- Rear corner post of a welded, floor-standing 19-inch rack. Two rear doors latch into it. 60 a year.
- Datum: the post's lower end, its outer side and its rear face. The frame is 1,702 mm high.
- Top and bottom frame members meet it at the corners. They have a 40 mm face and are 55 mm deep; their inner edge falls 9 mm sideways over 37 mm of depth. This outline must run on round the corner.
- Three depth rails butt against it 55 mm behind the rear face.
- Door latches: axes 90 mm from the outer side, 545 and 1,395 mm up. Each cam is 3 mm thick and 16 mm wide, reaches 57 mm, and swings from upright to level with its near face 19.5 mm behind the rear face.
- A floor-anchor bracket bolts to the rear face with two M6, 20 mm in, 40 and 60 mm up. It pulls with about 250 N.
- Dry service corridor, 18 to 30 °C; wiped clean.

The post has to continue the frame's outline, catch two cams and hold an anchor bracket. I fold it from 1.5 mm DC01, laser cut and powder coated after welding. The unfolded strip is about 140 mm wide, so it weighs 140 × 1.5 × 0.00785 = 1.65 kg/m.

- **Ends:** all mitre cuts are square to the sheet, so they come off the laser with the blank. A 3 mm nick at the outer corner is filled by the weld.
- **Lip:** 14 mm, turned in at the back, gives the depth rails a face to butt against.
- **Cam slots:** 8 x 90 mm, in the bevel. The cam's near face bears on the slot's edge, so no separate keeper is needed. Its corner crosses the bevel about 36 mm above or below the axis, which 45 mm each way covers.
- **Anchor holes:** 8.7 mm, for M6 clinch nuts, because 1.5 mm of sheet holds only one and a half turns of thread.

The part in CadQuery (millimetres):

```python
"""Latch post. z runs up from its mid height, 851 mm above its lower end.

MID_Z, the doors' middles and ANCHOR_BOLT_Z are heights above the floor, which lies 100 mm (CLEARANCE) below that end.
"""

import math
import cadquery as cq

CLINCH = {3: (4.2, 6.3, 1.5), 4: (5.4, 7.9, 2), 5: (6.4, 8.7, 2), 6: (8.7, 11, 4)}  # shank, body, height
WIDTH = 600
HEIGHT = 1702
CLEARANCE = 100
MID_Z = CLEARANCE + HEIGHT / 2
FRAME_T = 1.5
POST_FACE, POST_DEPTH, POST_LIP = 40, 55, 14
BEVEL = (9, 37)  # across, deep
MITRE_NICK = 3  # open at the outer corner, filled by the weld
ANCHOR_X, ANCHOR_BOLT_Z = (WIDTH - POST_FACE) / 2, (140, 160)
DOOR_DEPTH = 15
DOOR_GAP = 1.5
DOORS = {"rear door": (1495, 568), "lower door": (645, 804)}  # middle and height
DOOR_GRIP = 36
CAM_T = 3
CAM_SLOT_L = 90


def fold(points, t, end):
    """Sheet that lies to the left of the line through the points, so long to both sides; each left-hand bend has an inside radius of t."""
    line = [cq.Vector(*p) for p in points]
    ways = [(b - a).normalized() for a, b in zip(line, line[1:])]
    left = [cq.Vector(-w.y, w.x) for w in ways]
    other = [p + (a + b) * (t / (1 + a.dot(b))) for p, a, b in zip(line, left[:1] + left, left + left[-1:])]
    sheet = cq.Workplane("XY").polyline(line + other[::-1]).close().extrude(end, both=True)
    for outer, inner in zip(line[1:-1], other[1:-1]):
        sheet = sheet.edges("|Z").edges(cq.selectors.NearestToPointSelector(inner.toTuple())).fillet(t)
        sheet = sheet.edges("|Z").edges(cq.selectors.NearestToPointSelector(outer.toTuple())).fillet(2 * t)
    return sheet


BEVEL_PLANE = cq.Plane(origin=(POST_FACE, 0, 0), xDir=(*BEVEL, 0), normal=(BEVEL[1], -BEVEL[0], 0))
BEVEL_L = math.hypot(*BEVEL)


def frame_member(length):
    """One side of an end frame: x across its face from the outside, y into the cabinet; mitred, with all cuts square to the sheet."""
    inner, end = POST_FACE + BEVEL[0], length / 2
    bend = 2 * FRAME_T * math.tan(math.atan2(BEVEL[1], BEVEL[0]) / 2)
    knee = end - POST_FACE - bend * BEVEL[0] / BEVEL_L
    member = fold([(POST_LIP, POST_DEPTH), (0, POST_DEPTH), (0, 0), (POST_FACE, 0), (inner, BEVEL[1])], FRAME_T, end)
    flat = POST_FACE - 2 * FRAME_T
    mitre = [(-1, end + 1), (-1, end - MITRE_NICK), (MITRE_NICK, end - MITRE_NICK), (flat, end - flat), (flat, knee), (inner + 1, knee), (inner + 1, end + 1)]
    slope = [(bend, knee), (2 * BEVEL_L, end - inner - BEVEL[0]), (2 * BEVEL_L, knee)]
    for plane, outline, depth in (("XZ", mitre, POST_DEPTH), (BEVEL_PLANE, slope, 2 * FRAME_T)):
        member = member.cut(
            cq.Workplane(plane)
            .polyline(outline).close()
            .polyline([(x, -y) for x, y in outline]).close()
            .extrude(depth, both=True)
        )
    return member


behind = DOOR_GRIP - DOOR_GAP - DOOR_DEPTH - FRAME_T * BEVEL[0] / BEVEL_L
slots = (
    cq.Workplane(BEVEL_PLANE)
    .pushPoints([(behind * BEVEL_L / BEVEL[1] + CAM_T + 1, z - MID_Z) for z, _ in DOORS.values()])
    .rect(2 * CAM_T + 2, CAM_SLOT_L)
    .extrude(2 * FRAME_T, both=True)
)
anchor_holes = (
    cq.Workplane("XZ")
    .pushPoints([(WIDTH / 2 - ANCHOR_X, z - MID_Z) for z in ANCHOR_BOLT_Z])
    .circle(CLINCH[6][0] / 2)
    .extrude(FRAME_T, both=True)
)

post = frame_member(HEIGHT)
post = post.cut(slots)  # take the doors' cams
post = post.cut(anchor_holes)

result = post
```
